We need the piece that ties the trolley's wheel axle to its frame, one near each side; 80 a year. Take the axle's centre as datum, x forward and z up. The axle is a 20 mm bar. Two frame tubes of 25 mm diameter run parallel to it, at x +20, z +206 and at x -208, z -21. All three pass through the bracket and must stay parallel.

The wheel unit starts 4.3 mm outboard of the bracket's inner face, so the bracket has to fit in that width. A drum of 600 mm diameter turns about x -465, z +220; stay clear of it. The ground is 130 mm below the datum.

On a step, one side takes 540 N. Allow double for shocks. The trolley is used outdoors and gets wet, and two people carry it up stairs, so weight counts.

Three parallel bars at fixed places suggest one flat plate with three holes. Laser cutting sets their spacing, so the plate is its own welding jig. I use 4 mm stainless 304, which welds to stainless tubes and needs no coat. At 1,080 N the axle hole sees 1,080 / (20 x 4) = 13.5 MPa.

The outline is a belt round three circles: 20 mm radius at the upper tube, 24 mm at the rear one and 38 mm near the axle. Its straight upper edge passes 328 mm from the drum's centre, 28 mm clear of the drum. The holes are 0.3 mm larger than the bars, so that these slide in before welding. The axle is welded on the bracket's inner face only: outside, 0.3 mm is left to the wheel unit, and a bead there would foul it.

Eight round holes, 12 to 70 mm across, take out weight and leave a lattice between the three bars. At least 7 mm of metal stays between any two holes and at every edge. Tumbling takes off the burrs.

The model, in CadQuery:

```python
"""Axle bracket, drawn flat: x is forward, y is the brief's z (up) and z is the thickness.

The origin is on the ground below the drum's centre, so the axle, the brief's datum, is at (465, 130).
"""

import math
import cadquery as cq


def sin(a):
    return math.sin(math.radians(a))


def cos(a):
    return math.cos(math.radians(a))


TUBE_D = 25
FRONT_TUBE = (485, 336)
LOW_TUBE = (257, 109)
AXLE_AT = (465, 130)
AXLE_D = 20
BRACKET_T = 4
BRACKET_HOLES = [(457, 277, 60), (452, 197, 70), (402, 246, 32), (380, 202, 42), (336, 178, 32), (305, 125, 56), (385, 130, 68), (449, 149, 12)]


def belt(circles):
    """The outline of a belt round circles (x, y, r), given counter-clockwise."""
    spans = []
    for a, b in zip(circles, circles[1:] + circles[:1]):
        out = math.degrees(math.atan2(b[1] - a[1], b[0] - a[0]) - math.acos((a[2] - b[2]) / math.dist(a[:2], b[:2])))
        spans.append(out)
    point = lambda c, a: (c[0] + c[2] * cos(a), c[1] + c[2] * sin(a))
    outline = cq.Workplane("XY").moveTo(*point(circles[0], spans[-1]))
    for k, c in enumerate(circles):
        first, last = spans[k - 1], spans[k]
        if k > 0:
            outline = outline.lineTo(*point(c, first))
        outline = outline.threePointArc(point(c, first + (last - first) % 360 / 2), point(c, last))
    return outline.close()


result = belt([(*FRONT_TUBE, 20), (*LOW_TUBE, 24), (459, 124, 38)]).extrude(BRACKET_T)
for x, z, d in BRACKET_HOLES + [(*FRONT_TUBE, TUBE_D + 0.3), (*LOW_TUBE, TUBE_D + 0.3), (*AXLE_AT, AXLE_D + 0.3)]:
    result = result.cut(cq.Workplane("XY").center(x, z).circle(d / 2).extrude(BRACKET_T))
```
